Background: a V-shaped frame holds a satellite's solar wing away from its body. This bar is the frame's wide end, where the first panel is hinged.

Requirements, in mm from the bar's middle:
- It is 1,400 long; a hinge is bolted to a solid block inside each end.
- Two arms of 80 × 30 box tube meet its inner side at ±640, leaning 16.7°. Flat gussets cover the joints on both faces.
- At one end only, a wire guide sits on the inner side. Its two M4 screws are 10 from the end and 7 either side of the middle plane, and reach into the block.
- Folded, the next panel's face lies 39 from the bar's middle plane.
- When the engine starts, the two hinges together put 113 Nm about the bar's length.
- Keep it light. Eight are needed a year.

The load is a twist between each hinge and its arm, and a closed tube resists twist best for its mass. Each end takes 56.5 Nm. In a box of 80 × 30 with a wall of 2 that is 56,500 / (2 × 78 × 28 × 2) = 6.5 MPa, so stiffness and handling set the wall, not strength.

The height of 30 matches the arms, so the gussets lie flat across both. It also leaves 24 between the bar and the folded panel, for gussets and wire.

The bar is 6063-T6 tube, sawn square at 1,400. It weighs about 1.6 kg. The arms carry the angled cuts, so this piece needs none.

At the wire guide's end, two holes of 4.5 go through one wall. The screws pass them into the solid block, so the thin wall carries no thread.

A hole of 3 through the wall of the inner side vents the bar. The blocks are bonded in and the screws fill their holes, so without a vent air is shut inside. In space its 0.1 MPa then bends the walls, 76 wide inside, with 0.1 × 76² / (2 × 2²) = 72 MPa, eleven times the stress of the twist, and pulls at the glue. The vent lies midway between the arms, clear of the twist between each hinge and its arm.

CAD program (build123d, mm):

```python
"""Cross bar."""

import math
from collections import namedtuple
from build123d import *

def sin(angle):
    return math.sin(math.radians(angle))


def cos(angle):
    return math.cos(math.radians(angle))


Drilled = namedtuple("Drilled", "at along d depth tapped through reamed", defaults=(False,))
PITCH = {3: 0.5, 4: 0.7, 5: 0.8, 6: 1, 8: 1.25, 12: 1.75, 24: 1.5}
CLEAR = {3: 3.4, 4: 4.5, 5: 5.5, 6: 6.6, 8: 9, 12: 13.5}
TAP_DRILL = {3: 2.5, 4: 3.3, 5: 4.2, 6: 5, 8: 6.8, 12: 10.2, 24: 22.5}
FROM_BASE = (Align.CENTER, Align.CENTER, Align.MIN)
PANEL_W = 1400
TUBE_WALL = 2
TUBE_R = 3
YOKE_BAR = 80
YOKE_T = 30
ROOT_W = 240
PLUG_T = 20
FAIRLEAD_BOLTS = [(-PLUG_T / 2, y) for y in (-7, 7)]
ROOT_BAR_HOLES, CROSS_BAR_HOLES = ([Drilled((length / 2 + x, side * YOKE_BAR / 2, y), (0, -side, 0), CLEAR[4], TUBE_WALL, False, True) for x, y in FAIRLEAD_BOLTS]
                                   for length, side in ((ROOT_W, 1), (PANEL_W, -1)))
VENT = Drilled((0, -YOKE_BAR / 2, 0), (0, 1, 0), 3, TUBE_WALL, False, True)  # the plugs close the bar's ends; its air leaves here


def drill(holes):
    """Threads are plain at their major diameter; a blind one has its tap drill's run-out below it, and a blind reamed hole the drill's point."""
    for size in dict.fromkeys(hole[2:] for hole in holes):
        d, depth, tapped, through, reamed = size
        with Locations(*[Plane(Vector(hole.at) - 2 * Vector(hole.along), z_dir=hole.along).location for hole in holes if hole[2:] == size]):
            Cylinder(d / 2, depth + (3 if through else 2), align=FROM_BASE, mode=Mode.SUBTRACT)
            if tapped and not through:
                Cylinder(TAP_DRILL[d] / 2, depth + 2 + 2 * PITCH[d], align=FROM_BASE, mode=Mode.SUBTRACT)
            if reamed and not through:
                with Locations((0, 0, depth + 2)):
                    Cone(d / 2, 0, 0.3 * d, align=FROM_BASE, mode=Mode.SUBTRACT)


def mitre(x, angle, side):
    """Saws the piece off at x, beyond it toward side; the cut leans by angle in plan."""
    split(bisect_by=Plane((x, 0, 0), z_dir=(side * cos(angle), -side * sin(angle), 0)), keep=Keep.BOTTOM)


width = YOKE_BAR
height = YOKE_T
start = -PANEL_W / 2
end = PANEL_W / 2
angle = 0
holes = [*CROSS_BAR_HOLES, VENT]

with BuildPart() as part:
    with BuildSketch(Plane.YZ.offset(start - width)):
        RectangleRounded(width, height, TUBE_R)
        RectangleRounded(width - 2 * TUBE_WALL, height - 2 * TUBE_WALL, TUBE_R - TUBE_WALL, mode=Mode.SUBTRACT)
    extrude(amount=end - start + 2 * width)
    mitre(start, angle, -1)
    mitre(end, angle, 1)
    drill(holes)

result = part.part
```
